This spring keeps a clock's click down in its ratchet. Everything sits on one face of a 1.5 mm brass wheel; angles are taken about the wheel's axis from the click's pivot. The spring is fixed in a 0.8 mm hole at 144°, 13.5 mm out, and may bear on the inside of a 3.4 mm pin at 216°, 17.5 mm out, whose head sits 1.7 mm above the wheel. It must press the click's back inward at 312°, about 12.5 mm out, midway up a 1.5 mm thick click that lies 0.1 mm off the wheel. Each passing tooth lifts the click by 1.7 mm. The ratchet fills a 9 mm radius, and a disc closes the space 2.4 mm above the wheel. About 1 N is plenty, since the click weighs little. We use 40,000 a year.

One piece of 0.8 mm spring wire can do this without a screw. Its end is bent square, passes through the wheel and is staked there. The wire then swings outside the ratchet, bears on the inside of the pin under its head, and comes back to the click.

It works as a beam over the pin, with about 17 mm behind it and 21 mm in front. Taken as straight, its stiffness is 3EI/(21² x 38), about 0.7 N/mm. A lift of 1.7 mm adds about 1.2 N. Formed to press with about 0.7 N at rest, it reaches 1.9 N, and 40 N·mm at the pin gives 800 MPa, which spring wire stands.

The end runs 5 mm past the point of contact, so that the click can't slip off it. The bends on the working length have a 9 mm radius; only the bend into the hole is tight, at 1.6 mm. The bender forms the wire further round than it sits, for the preload.

The part in CadQuery (millimetres):

```python
"""Click spring. The origin is on the wheel's axis at its far face, so the face that carries the click is at z = 1.5; x points to the click's pivot."""

from math import cos, radians, sin, tan
import cadquery as cq


def polar(r, angle, about=(0, 0)):
    return (about[0] + r * cos(radians(angle)), about[1] + r * sin(radians(angle)))


def fillet_polyline(points, radii):
    """A wire through the points, with an arc of the given radius at each inner corner."""
    edges, start = [], points[0]
    for before, corner, after, r in zip(points, points[1:], points[2:], radii):
        u, v = (before - corner).normalized(), (after - corner).normalized()
        half = u.getAngle(v) / 2
        arc_start, arc_end = corner + u * (r / tan(half)), corner + v * (r / tan(half))
        arc_middle = corner + (u + v).normalized() * (r / sin(half) - r)
        edges.append(cq.Edge.makeLine(start, arc_start))
        edges.append(cq.Edge.makeThreePointArc(arc_start, arc_middle, arc_end))
        start = arc_end
    edges.append(cq.Edge.makeLine(start, points[-1]))
    return cq.Wire.assembleEdges(edges)


PUNCHED_PLAY = 0.2
CLICK_HOLE = 3.6
CLICK_R = 13.5
CLICK_ANGLE = -52
CLICK_WIRE = 0.8
CLICK_BACK, CLICK_HEEL, ANCHOR_ANGLE, KEEPER_R, KEEPER_ANGLE = 12.5, 1, 144, 17.5, 216
CLICK_ANCHOR = polar(CLICK_R, ANCHOR_ANGLE)
CLICK_TOUCH = cq.Vector(*polar(CLICK_HEEL, CLICK_ANGLE + 90, polar(CLICK_BACK + CLICK_WIRE / 2, CLICK_ANGLE)), 2.35)
KEPT = polar(KEEPER_R - (CLICK_HOLE - PUNCHED_PLAY + CLICK_WIRE) / 2, KEEPER_ANGLE)
CLICK_RUN = cq.Vector(*polar(1, CLICK_ANGLE + 86), 0)
CLICK_SPRING_PATH = fillet_polyline(
    [
        cq.Vector(*CLICK_ANCHOR, -0.3),
        cq.Vector(*CLICK_ANCHOR, 2.75),
        cq.Vector(*polar(9, KEEPER_ANGLE - 90, KEPT), 2.75),
        cq.Vector(*polar(8, KEEPER_ANGLE + 90, KEPT), CLICK_TOUCH.z),
        CLICK_TOUCH - CLICK_RUN * 8,
        CLICK_TOUCH + CLICK_RUN * 5,
    ],
    radii=[1.6, 9, 9, 9],
)

result = (
    cq.Workplane("XY", origin=(*CLICK_ANCHOR, -0.3))
    .circle(CLICK_WIRE / 2)
    .sweep(CLICK_SPRING_PATH, transition="transformed")
)
```
